This spindle carries the 110 mm saw blade of a pruning drone at 6,000 rpm. Positions run from the inner face of the first bearing toward the blade. Two 608 bearings (8 mm bore, 12.5 mm inner ring) and a 3 mm spacer fill 0 to 17 mm; flanges and blade fill 17 to 33.2 mm; an M8 locking nut, 9.2 mm high, clamps them all. On the other side a coupling hub, 5.5 mm long with a 6 mm bore, begins 1.5 mm from the bearing and drives through an M3 set screw at its middle. The peak torque is 0.55 N m, and a shoot may press on the blade with 100 N, 15.6 mm beyond the outer bearing's centre. The nut drags as it turns, so the spindle must be held from the blade's end. Wet sap reaches it. Twenty a year.

Everything on the spindle is clamped in one stack, so it needs one shoulder, one journal and one thread. It is turned from 303 stainless, which cuts freely and resists sap. Journal and thread are cut in one chucking, so they run true to each other.

The shoulder is 12 mm across, inside the bearing's 12.5 mm inner ring, so it cannot rub on the seal. The 8 mm journal runs 44 mm, which leaves 1.6 mm past the nut, and the M8 thread takes the last 13 mm. Bending is 100 N x 15.6 mm / 50 mm³ = 31 MPa.

The 6 mm stub carries 0.55 N m at 13 MPa. A ground flat, 0.5 mm deep, gives the set screw a face to drive on. A 4 mm hexagon socket in the blade's end takes a key against the nut's drag.

The model, in CadQuery:

```python
"""Arbor. Its origin is the shoulder that meets the near bearing. A key in its end holds it against the drag of the locking nut."""

import math

import cadquery as cq

BEARINGS = {"608": (8, 12.5, 22, 7), "686": (6, 8.2, 13, 5), "6801": (12, 14.9, 21, 5)}  # bore, inner ring, outside, width
ARBOR_HEAD = (12, 1.5)
ARBOR_STUB = (6, 5.5)
ARBOR_FLAT = 0.5
ARBOR_L = 44
ARBOR_KEY = (4, 4)


def turned(*profile):
    """Revolves (diameter, z) corners about z, in the open part."""
    return (
        cq.Workplane("XZ")
        .polyline([(d / 2, z) for d, z in profile])
        .close()
        .revolve(360, (0, 0, 0), (0, 1, 0))
    )


(head, head_l), (stub, stub_l), (key, key_depth), d = ARBOR_HEAD, ARBOR_STUB, ARBOR_KEY, BEARINGS["608"][0]
end = -head_l - stub_l

arbor = turned((0, end), (stub - 0.6, end), (stub, end + 0.3), (stub, -head_l), (head, -head_l), (head, 0), (d, 0), (d, ARBOR_L - 0.8), (d - 1.6, ARBOR_L), (0, ARBOR_L))

flat = (
    cq.Workplane("XY")
    .box(stub / 2 + ARBOR_FLAT, 2 * stub, stub_l - 0.5, centered=False)
    .translate((-stub, -stub, end))
)
arbor = arbor.cut(flat)

top = cq.Workplane("XY", origin=(0, 0, ARBOR_L))
arbor = arbor.cut(top.circle(key / 2).extrude(-(key_depth + 1.5)))
arbor = arbor.cut(top.polygon(6, key / math.cos(math.pi / 6)).extrude(-key_depth, combine=False))

result = arbor
```
